In a robot's wrist a small servo motor drives a reducer in line. One piece has to join the two and sit with them in the wrist. Datum: the rear of the reducer's flange; distances run back toward the motor.

- Reducer: flange 70 mm with an O-ring in its face, eight M3 holes on a 63 mm circle and a 3 mm pin at radius 31.5 mm; its body, 52 mm across, reaches back 18 mm.
- Motor: mounting face at 25 mm, pilot 30 mm across and 2.5 mm high, two M4 on a 46 mm circle through a 6 mm flange; a 14 mm hub on its shaft, and a shaft seal.
- Wrist: bore 70 mm down to a seat at 4 mm, then 57 mm.
- The reducer's screws reach through into the wrist, and carry 23 N m of torque and 29 N m across the axis.
- The reducer's grease must not reach the motor.
- 400 a year, in a place that can't be reached without taking the wrist apart.

The piece is a cup between two bores: 52 mm for the reducer's body inside, 57 mm of room outside. I make it 56 mm, which leaves a 2 mm wall and 0.5 mm of air all round. That wall carries only the motor, so 6061 is strong enough and light. It is turned from bar, then drilled and tapped.

The joint's torque goes through the rim instead. This is 4 mm thick and 69.97 mm across, and lies clamped between reducer and wrist. Eight 3.4 mm holes pass the screws and a reamed 3 mm hole passes the pin.

The floor behind the reducer is 6.5 mm thick. M4 × 12 screws have 6 mm left after the motor's flange, one and a half diameters of thread in aluminium.

A 30 mm bore centres the motor. Round its mouth a step 32.8 mm across and 0.77 mm deep squeezes a 1 mm O-ring by 0.23 mm, which keeps the grease from creeping out round the pilot. A 22 mm hole clears the hub; what grease comes through it is stopped by the motor's shaft seal. The two M4 holes open into the grease too, so their screws are set in thread locker, which seals the threads.

The part in CadQuery (millimetres):

```python
"""J6 adapter, between the wrist's reducer and its motor. z = 0 is the rear of the reducer's flange, and the motor lies toward -z, with its face at z = -25."""

import cadquery as cq

SLIP = 0.03
CLEARANCE = 3.4  # for the M3 screws of the reducer's flange
MOTOR_RING, MOTOR_RING_ROOM = 1, 0.77  # round the pilot of the motor
REDUCER_FLANGE, REDUCER_PCD, REDUCER_SCREWS = 70, 63, 8
REDUCER_BODY, REDUCER_DEPTH = 52, 18
FLANGE_DOWEL = 3  # diameter of the pin that clocks the reducer's housing
ADAPTER_D = 56
ADAPTER_T = 4
MOTOR_PILOT, MOTOR_PILOT_H = 30, 2.5
MOTOR_PCD, MOTOR_M, MOTOR_SCREWS = 46, 4, 2
DIRECT = 25  # from the reducer's flange back to the face of the motor
SHAFT_BORE = 22
LEAD = 0.3  # chamfer on each edge that stands out

# radii
body_r = ADAPTER_D / 2
flange_r = (REDUCER_FLANGE - SLIP) / 2
ring_r = (MOTOR_PILOT + 2.8 * MOTOR_RING) / 2
pilot_r = MOTOR_PILOT / 2
shaft_r = SHAFT_BORE / 2
reducer_r = REDUCER_BODY / 2

# heights of the steps in the bore
ring_z = MOTOR_RING_ROOM - DIRECT
pilot_z = MOTOR_PILOT_H + 0.5 - DIRECT
reducer_z = -REDUCER_DEPTH - 0.5

outside = [
    (body_r - LEAD, -DIRECT),
    (body_r, -DIRECT + LEAD),
    (body_r, -ADAPTER_T),
    (flange_r - LEAD, -ADAPTER_T),
    (flange_r, -ADAPTER_T + LEAD),
    (flange_r, -LEAD),
    (flange_r - LEAD, 0),
]
inside = [
    (ring_r + LEAD, -DIRECT),
    (ring_r, -DIRECT + LEAD),
    (ring_r, ring_z),
    (pilot_r + LEAD, ring_z),
    (pilot_r, ring_z + LEAD),
    (pilot_r, pilot_z),
    (shaft_r + LEAD, pilot_z),
    (shaft_r, pilot_z + LEAD),
    (shaft_r, reducer_z - LEAD),
    (shaft_r + LEAD, reducer_z),
    (reducer_r, reducer_z),
    (reducer_r, -LEAD),
    (reducer_r + LEAD, 0),
]

blank = (
    cq.Workplane("XZ")
    .polyline(outside + inside[::-1])
    .close()
    .revolve(360, (0, 0, 0), (0, 1, 0))
)

result = (
    blank.copyWorkplane(cq.Workplane("XY"))
    # screws of the reducer's flange
    .polarArray(REDUCER_PCD / 2, 180 / REDUCER_SCREWS, 360, REDUCER_SCREWS)
    .circle(CLEARANCE / 2)
    .cutThruAll()
    # dowel
    .pushPoints([(REDUCER_PCD / 2, 0)])
    .circle(FLANGE_DOWEL / 2)
    .cutThruAll()
    # threads for the motor's screws
    .polarArray(MOTOR_PCD / 2, 45, 360, MOTOR_SCREWS)
    .circle(MOTOR_M / 2)
    .cutThruAll()
)
```
